Inside a drone's battery, two soft pouch cells lie one on the other, with a circuit board standing across their front. Something must keep the pouches off the board's solder points, and keep the four live tabs apart.

Datum: centre of the stack's front face.

- Stack: 28 mm wide, 16.2 mm high.
- Tabs: 4 mm wide, 0.15 mm thick, running straight forward at x ±9.2, z ±4.1.
- Board: its near face is 4 mm ahead of the cells.
- Two 0.3 mm sensor leads come over the stack's top edge at x 8.9 and 9.9, then slope down to the board.

The full pack is at 8.4 V and can deliver over 20 A. The only force is a cell sliding forward when the craft is dropped. The piece goes on over the tabs by hand, before the board. We need 100,000 a year.

A soft insulating sheet does both jobs and cannot cut a pouch, so I use foam, die-cut from sheet with adhesive on the cell side. At this volume one simple cutting die is enough.

It is as wide as the stack, 28 mm, but only 15.4 mm high. That leaves 0.4 mm free at the top edge, where the two sensor leads come over.

Four slits, 4.6 x 1.5 mm, sit at the tab positions. They give each 4 mm tab 0.3 mm a side, so the sheet slides on by hand without bending a tab. Between neighbouring slits there remain 13.8 mm of foam across and 6.7 mm up and down, which keeps the tabs apart where they leave the cells.

At 1.5 mm thick it fills less than half of the 4 mm gap. The other 2.5 mm stays free for solder points on the board's back and for the sensor leads.

The model, in OpenSCAD:

```openscad
// Cell barrier. It keeps the pouches off the board, and the four tabs apart.
// It is drawn lying flat: y here is the brief's z, the cell side lies on z = 0, and +z points forward to the board.

$fn = 96;

sides = [1, -1]; // left, right
cell_tape = 0.2;
cell = [28, 58, 8.0];
tab_x = 9.2;
tab_spots = [for (way = [-1, 1], s = sides) [s * tab_x, way * (cell[2] + cell_tape) / 2]]; // plus, middle, minus, middle
barrier = [28, 15.4, 1.5]; // foam between the pouches and the board
barrier_slit = [4.6, 1.5];

linear_extrude(barrier[2])
    difference() {
        square([barrier[0], barrier[1]], center = true);
        for (spot = tab_spots)
            translate(spot) square(barrier_slit, center = true);
    }
```
